The cap on top of a hydraulic motor holds down the plug that closes the valve bore, and carries the ring by which the motor is lifted. Heights are from the housing's top face.
- Plug: its head, 36 mm across and 11 mm high, lies on the housing. Oil pushes it up with 7.3 kN about once a second.
- Housing: three 5/16-18 threads, 16 mm deep, on a 54 mm circle at 15°, 135° and 255°. Socket screws 25.4 mm long, with 11.9 mm heads.
- Lifting ring: 1/2-13 stud, 19 mm long, under a 16 mm shank. It lifts 90 kg.
- Nuts round the cap leave a 98 mm circle free.
- Exposed to weather and paint mist. 600 a year.

Oil loads this cap far more than the hoist does: 7.3 kN against 0.9 kN. Three screws share it, 2.4 kN each, or 72 MPa on the 33.8 mm² of a 5/16 inch thread.

The cap is a round piece, 83.5 mm across, turned from free-cutting steel and zinc plated. A 37 mm recess, 11 mm deep, takes the plug's head, so the cap sits on the housing and the plug cannot rise. The screws seat 12 mm up, which puts 13.4 mm of each into the housing. Their heads are sunk in 12.5 mm wells.

The middle rises to 32 mm so that the lifting ring's whole 19 mm stud finds thread above the recess. A shallow 17.5 mm seat takes its shank. From the 19.5 mm high rim the top slopes up to the middle as a cone. The outside leaves 7 mm to the nuts.

CAD program (CadQuery, mm):

```python
"""End cap."""

import cadquery as cq

UNC_1_2_D = 12.7
CAP_D, CAP_RIM, CAP_TOP_D, CAP_H = 83.5, 19.5, 38, 32
CAP_CIRCLE, CAP_TURN, CAP_WELL_D, EYE_SEAT_D, EYE_SEAT = 54, 15, 12.5, 17.5, 0.6
CAP_SEAT_Z = 12
CAP_HOLE = 8.5
CAP_RECESS_D = 37
PLUG_H = 11


def circle_of(d, turn, z=0):
    """Three places, evenly spaced on a circle."""
    return cq.Workplane("XY", origin=(0, 0, z)).polarArray(d / 2, turn, 360, 3)


cap = (
    cq.Workplane("XZ")
    .polyline([
        (0, 0),
        (CAP_D / 2, 0),
        (CAP_D / 2, CAP_RIM),
        (CAP_TOP_D / 2, CAP_H),
        (0, CAP_H),
    ])
    .close()
    .revolve(360, (0, 0), (0, 1))
    .faces("<Z").workplane(origin=(0, 0, 0)).hole(CAP_RECESS_D, PLUG_H)
    .faces(">Z").workplane(origin=(0, 0, CAP_H))
    .cboreHole(UNC_1_2_D, EYE_SEAT_D, EYE_SEAT)
)

holes = circle_of(CAP_CIRCLE, CAP_TURN).circle(CAP_HOLE / 2).extrude(CAP_H)
wells = (
    circle_of(CAP_CIRCLE, CAP_TURN, CAP_SEAT_Z)
    .circle(CAP_WELL_D / 2)
    .extrude(CAP_H - CAP_SEAT_Z)
)

result = cap.cut(holes).cut(wells)
```
